A paper pile turner carries its load in front of its base, so the base has to be held to the concrete floor. This part joins the base's long members to the floor bolts.

- It sits under two kinds of member, both running along the machine: inner beams 100 mm wide and outer sills 60 mm wide. One part must suit both.
- Floor bolts are M16. Measured from the member's inner face, the bolt's axis is 43 mm away at a beam and 111 mm at a sill.
- The members' undersides are 10 mm above the floor.
- Upward pull: 3 kN at a beam, 1.5 kN at a sill. Downward load at the front beams: 21 kN.
- Dry hall, painted with the base.
- 160 a year.

The part is a foot that spreads load on concrete and reaches sideways to a bolt. A flat plate does both, laser cut from 10 mm S235, which fills the gap under the members and welds easily to them.

I make it 100 x 200 mm. Under 21 kN that presses on the floor with about 1 MPa. The 18 mm hole lies on the centre line, 32 mm from one short end. From there the plate reaches 168 mm, enough to pass right under the 100 mm beam and to lie under 57 mm of the sill.

Bending is worst at the member's face. At a sill it is 1.5 kN × 111 mm = 167 N m; over 100 x 10 mm that gives 100 MPa. At a beam, 3 kN × 43 mm gives 77 MPa. Both are well under the 235 MPa yield. The corners have an 8 mm radius.

CAD program (build123d, mm):

```python
"""Anchor plate."""

import math
from build123d import *

SOLE = 10
SOLE_SIZE = (100, 200)
ANCHOR_HOLE = 18


def outline(*points):
    """A face through the corners (x, y), or (x, y, radius) where a corner is rounded."""
    spots, ends, edges = [Vector(p[0], p[1]) for p in points], [], []
    for k, (here, point) in enumerate(zip(spots, points)):
        back, ahead = (spots[k - 1] - here).normalized(), (spots[(k + 1) % len(spots)] - here).normalized()
        r, half = point[2] if len(point) > 2 else 0, math.radians(back.get_angle(ahead)) / 2
        ends.append((here + back * (r / math.tan(half)), here + (back + ahead).normalized() * (r / math.sin(half) - r) if r else None, here + ahead * (r / math.tan(half))))
    for k, (first, crown, last) in enumerate(ends):
        if (first - ends[k - 1][2]).length > 1e-6:
            edges.append(Edge.make_line(ends[k - 1][2], first))
        if crown:
            edges.append(Edge.make_three_point_arc(first, crown, last))
    face = Face(Wire(edges))
    return face if face.normal_at().Z > 0 else -face


def oblong(x0, x1, y0, y1, r=0):
    return outline((x0, y0, r), (x1, y0, r), (x1, y1, r), (x0, y1, r))


def panel(a, b, r=0):
    return oblong(-a / 2, a / 2, -b / 2, b / 2, r)


def bores(d, *spots):
    """Holes right through, along z."""
    with Locations(*spots):
        Cylinder(d / 2, 400, mode=Mode.SUBTRACT)


with BuildPart() as part:
    extrude(panel(*SOLE_SIZE, 8), SOLE)
    bores(ANCHOR_HOLE, (0, 32 - SOLE_SIZE[1] / 2))

result = part.part
```
